Two of these, back to back, form the base of a robot wrist. Origin: motor axis, on the plane where they meet (z = 0). The pitch axis is at y = 114 mm.

- Motor: 57 mm base at z = 19, four M3 on a 30 mm circle, up to 60 °C. Its magnet ends at z = 12.8. A 3 mm thermistor, glued into the holder at x -25, y 4.5, touches the base. The phase leads leave the motor toward +y and pass through the holder to the board, with a plug 9.9 mm wide.
- Driver board: 39 mm square, holes on a 31 mm square, sensor side at z = 10.6, edge sockets reachable.
- Four frame posts on z = 19, at x ±26.5, y 38 and 65; M3 screws reach z = 9. The posts at (26.5, 65) and (-26.5, 38) have pegs round their screws, 6.3 mm across and 1.4 mm high.
- The twin is turned over about y.
- Mounting plate at y = -34: M4 at x ±16 and a 4 mm dowel at x 0, all at z = 14.
- Panel sockets, 8 and 10 mm, in opposite sides at y 51.5, z 7.5.
- Belt pull: 80 N along y at z = 50.8.
- Pitch stops at ±100°: a hub flank, 17 mm from the pitch axis and 45° to the roll axis, presses with 106 N.
- 100 a year.

The belt decides the stiffness: 80 N at 31.8 mm above the motor's seat is 2.5 N m. A plain 4 mm plate would let the motor lean, so round the board I thicken it to 9.4 mm and leave a 41 mm square pocket for the board. Screws tie the twins together behind the motor as well as in front, so each takes the other's belt moment. Each holder has two screw holes with pegs and two pilots with seats, placed so that the same part fits itself when turned over.

PETG stands the 60 °C, and at 100 a year filament printing needs no tool. The motor face lies on the bed, which makes it flat.

The outline is 63 x 104 mm with 3 mm walls. The wall is cut away behind, below z = 9, to reach the board's sockets. In front a wedge stands out, with flanks at 35 degrees to the roll axis, so that the hub's flank lands flat at 100 degrees. The thick rear edge takes M4 pilots 11 mm deep.

CAD program (CadQuery, mm):

```python
"""Motor holder."""

import math
import cadquery as cq

M3_CLEAR, M3_PILOT, M3_HEAD_BORE = 3.4, 2.5, 6.2  # the screws form their own threads
M3_COARSE = 3.6  # ISO 273 coarse, for the widely spaced screws of the frame
M4_PILOT = 3.4
LEAD = 0.5  # lead-in on seats, journals and spigots
PUSH = 0.2  # play of a spigot, taken off the spigot
LAYER = 0.2  # of the prints
PEG_D, PEG_H, PEG_ROOM = 6.5, 1.4, 0.4  # ring pegs round the frame screws
PEG_SLOT = 1  # one seat locates a print; the peg that clocks it lies in a slot so much longer than wide, which points at that seat
DOWEL_D, DOWEL_H = 4, 6  # hole for the mounting plate's dowel
MOTOR_D = 63
BASE_CIRCLE = 30
GLUE_PLAY = 0.1
BOARD = 39
BOARD_R = 2
BOARD_HOLES = 31
BOARD_Z = 10.6  # the sensor's side
XH_MOUTH, SMD_MOUTH = 21, 18.7
MOUTHS = {"power": (-XH_MOUTH, 4.5, 90), "thermistor": (SMD_MOUTH, 4.5, -90), "phases": (-3, XH_MOUTH, 0),
          "CAN in": (SMD_MOUTH, -5, -90), "CAN out": (-SMD_MOUTH, -5, 90), "serial": (7.3, SMD_MOUTH, 0)}  # x, y, turn
FRAME_W, FRAME_REAR, FRAME_END, FRAME_WALL = MOTOR_D, -34, 70, 3
PLATE_Z, MOTOR_Z = 15, 19  # underside of the plate, and its face
SLAB_Z, SLAB_END, BOARD_ROOM = 9.6, 30, 1  # round the board the plate is thicker, so that the belt can't tilt the motor
SKIRT_Z, SKIRT_Y = 9, (12, 22)  # the skirt leaves a window to the sockets
POST_D, POST_X, POST_Y = 10, 26.5, (38, 65)  # the shell's posts
POST_R, POST_BOSS_Z, BOARD_BOSS_D = 3, 9, 6.6
TIE_SCREWS = [(POST_X, FRAME_REAR + POST_D / 2), (-12, POST_Y[1])]
MOUNT_X, MOUNT_Z, MOUNT_PILOT_H = 16, 14, 11  # the rear faces together: four pilots for M4 on 32 x 28, two dowel holes between them
PROBE_D = 3
PROBE_AT = (-25, MOUTHS["thermistor"][1])
PANEL_Y, PANEL_Z = 51.5, 7.5
SMALL_BUSH, LARGE_BUSH = 8, 10  # threads of the sockets, which go into one of the twins; in the other their holes are vents
LEAD_WINDOW = (13, 10, 36)  # width, length and y of the way for the phase plug
SHAFT_WINDOW_D = 13
POSTS = [(side * POST_X, y) for side in (1, -1) for y in POST_Y]
LOCATING_POST, CLOCKING_POST = (POST_X, POST_Y[1]), (-POST_X, POST_Y[0])  # these two have pegs; the others stand flat
TIE_PILOTS = [(-x, y) for x, y in TIE_SCREWS]
PITCH_Y = 114
PITCH_STOP = 100
EAR_FLANK = 17
WEDGE_TIP = 34  # from the pitch axis, clear of the hub's rear corners


def turned(*points):
    """A solid of revolution about Z, from its half section through (radius, z)."""
    return cq.Workplane("XZ").polyline(points).close().revolve(360, (0, 0), (0, 1))


def bore(d, z0, z1, lead=LEAD):
    """A bore that is entered at z0, with its lead-in."""
    way = math.copysign(lead, z1 - z0)
    return turned((0, z0), (d / 2 + lead, z0), (d / 2, z0 + way), (d / 2, z1), (0, z1))


def spigot(d, z0, z1, lead=LEAD):
    """A spigot or journal whose free end is z1, with its lead-in."""
    way = math.copysign(lead, z1 - z0)
    return turned((0, z0), (d / 2, z0), (d / 2, z1 - way), (d / 2 - lead, z1), (0, z1))


def peg_slot(d, depth, lead=LEAD):
    """The room for a clocking peg that enters from above, with its lead-in: close across, free along x."""
    return (
        cq.Workplane("XY", origin=(0, 0, -depth))
        .slot2D(PEG_SLOT + d, d)
        .workplane(offset=depth - lead)
        .slot2D(PEG_SLOT + d, d)
        .workplane(offset=lead)
        .slot2D(PEG_SLOT + d + 2 * lead, d + 2 * lead)
        .loft(ruled=True)
    )


def bridge_steps(bore_d, hole, slot=0):
    """Relief in the ceiling of a counterbore that opens to the bed (along +z here): a channel one layer deep and
    a square two deep, so that the printer lays straight bridges round the hole and needs no support."""
    plan = cq.Workplane("XY")
    plan = plan.slot2D(bore_d + slot, bore_d) if slot else plan.circle(bore_d / 2)
    channel = plan.extrude(-LAYER).intersect(
        cq.Workplane("XY").box(2 * (bore_d + slot), hole + 0.1, 4 * LAYER)
    )
    square = cq.Workplane("XY").rect(hole + 0.1 + slot, hole + 0.1).extrude(-2 * LAYER)
    return channel.union(square)


def rounded_block(width, length, r, centre, z0, z1):
    return (
        cq.Workplane("XY", origin=(*centre, z0))
        .rect(width, length)
        .extrude(z1 - z0)
        .edges("|Z")
        .fillet(r)
    )


def holder_block(inset, z0, z1):
    return rounded_block(FRAME_W - 2 * inset, FRAME_END - FRAME_REAR - 2 * inset, POST_D / 2 - inset,
                         (0, (FRAME_REAR + FRAME_END) / 2), z0, z1)


def stop_wedge():
    """In plan: its flanks lie where those of the hub's ears come to at the two ends of pitch."""
    lean = math.radians(90 + 45 - PITCH_STOP)
    half_width = lambda r: (r - EAR_FLANK / math.sin(lean)) * math.tan(lean)
    side = [(half_width(r), PITCH_Y - r) for r in (PITCH_Y - FRAME_END + FRAME_WALL / 2, WEDGE_TIP)]
    return cq.Workplane("XY").polyline(side + [(-x, y) for x, y in side[::-1]]).close().extrude(MOTOR_Z)


boss, diagonal = POST_D - 1, math.degrees(math.atan2(POST_Y[1] - POST_Y[0], 2 * POST_X))

holder = holder_block(0, 0, MOTOR_Z).union(stop_wedge()).faces(">Z").edges().chamfer(LEAD)
holder = holder.cut(holder_block(FRAME_WALL, 0, PLATE_Z))

# window to the board's sockets
holder = holder.cut(
    cq.Workplane("YZ")
    .polyline([(-FRAME_W, 0), (SKIRT_Y[1], 0), (SKIRT_Y[0], SKIRT_Z), (-FRAME_W, SKIRT_Z)])
    .close()
    .extrude(FRAME_W, both=True)
)

slab = (
    holder_block(1, SLAB_Z, PLATE_Z)
    .intersect(
        cq.Workplane("XY", origin=(0, FRAME_REAR, 0))
        .box(FRAME_W, SLAB_END - FRAME_REAR, MOTOR_Z, centered=(True, False, False))
    )
    .cut(rounded_block(BOARD + 2 * BOARD_ROOM, BOARD + 2 * BOARD_ROOM, BOARD_R + BOARD_ROOM, (0, 0), 0, MOTOR_Z))
)
holder = holder.union(slab)

# posts at the rear corners
for place in (TIE_SCREWS[0], TIE_PILOTS[0]):
    post = rounded_block(POST_D, POST_D, POST_R, place, 0, PLATE_Z)
    holder = holder.union(post.intersect(holder_block(0, 0, PLATE_Z)))

# bosses, each drawn out to the walls that it stands at
for z, places in ((0, [TIE_SCREWS[1], TIE_PILOTS[1]]), (POST_BOSS_Z, POSTS)):
    for x, y in places:
        at_side, at_end = abs(x) == POST_X, y == POST_Y[1]
        centre = (x + math.copysign(boss / 2, x) * at_side, y + boss / 2 * at_end)
        block = rounded_block(boss * (1 + at_side), boss * (1 + at_end), boss / 2 - 0.5, centre, z, PLATE_Z)
        holder = holder.union(block.intersect(holder_block(1, z, PLATE_Z)))

holder = holder.union(
    cq.Workplane("XY", origin=(0, 0, BOARD_Z))
    .rarray(BOARD_HOLES, BOARD_HOLES, 2, 2)
    .circle(BOARD_BOSS_D / 2)
    .extrude(PLATE_Z - BOARD_Z)
)

for x, y in TIE_SCREWS:
    holder = holder.union(spigot(PEG_D - PUSH, 0, -PEG_H, 0.3).translate((x, y, 0)))
for x, y in TIE_PILOTS:
    holder = holder.cut(bore(PEG_D, 0, PEG_H + PEG_ROOM, 0.3).translate((x, y, 0)))
holder = holder.cut(cq.Workplane("XY").pushPoints(TIE_PILOTS).circle(M3_PILOT / 2).extrude(PLATE_Z))

holder = (
    holder.copyWorkplane(cq.Workplane("XY", origin=(0, 0, MOTOR_Z)))
    .pushPoints([(0, 0)])
    .hole(SHAFT_WINDOW_D)
    .pushPoints([PROBE_AT])
    .hole(PROBE_D + GLUE_PLAY)
    .polarArray(BASE_CIRCLE / 2, 45, 360, 4)
    .hole(M3_CLEAR)
    .rarray(BOARD_HOLES, BOARD_HOLES, 2, 2)
    .hole(M3_PILOT)
    .pushPoints(TIE_SCREWS)
    .cboreHole(M3_COARSE, M3_HEAD_BORE, MOTOR_Z - PLATE_Z)
    .pushPoints(POSTS)
    .hole(M3_PILOT, MOTOR_Z - POST_BOSS_Z)
)
for x, y in TIE_SCREWS:
    holder = holder.cut(bridge_steps(M3_HEAD_BORE, M3_COARSE).translate((x, y, PLATE_Z)))

seat_z = MOTOR_Z - PEG_H - PEG_ROOM
holder = holder.cut(bore(PEG_D, 0, -PEG_H - PEG_ROOM, 0.3).translate((*LOCATING_POST, MOTOR_Z)))
holder = holder.cut(bridge_steps(PEG_D, M3_PILOT).translate((*LOCATING_POST, seat_z)))
for tool, z in ((peg_slot(PEG_D, PEG_H + PEG_ROOM, 0.3), MOTOR_Z), (bridge_steps(PEG_D, M3_PILOT, PEG_SLOT), seat_z)):
    holder = holder.cut(tool.rotate((0, 0, 0), (0, 0, 1), diagonal).translate((*CLOCKING_POST, z)))

holder = holder.cut(
    rounded_block(*LEAD_WINDOW[:2], 2, (-MOUTHS["phases"][0] / 2, LEAD_WINDOW[2]), PLATE_Z, MOTOR_Z)
)

for side, bush in ((1, SMALL_BUSH), (-1, LARGE_BUSH)):
    holder = holder.cut(
        cq.Workplane("YZ", origin=(side * (FRAME_W - FRAME_WALL) / 2, PANEL_Y, PANEL_Z))
        .circle((bush + PUSH) / 2)
        .extrude(FRAME_WALL, both=True)
    )

for x, d, depth in ((-MOUNT_X, M4_PILOT, MOUNT_PILOT_H), (0, DOWEL_D, DOWEL_H), (MOUNT_X, M4_PILOT, MOUNT_PILOT_H)):
    holder = holder.cut(
        bore(d, 0, depth).rotate((0, 0, 0), (1, 0, 0), -90).translate((x, FRAME_REAR, MOUNT_Z))
    )

result = holder
```
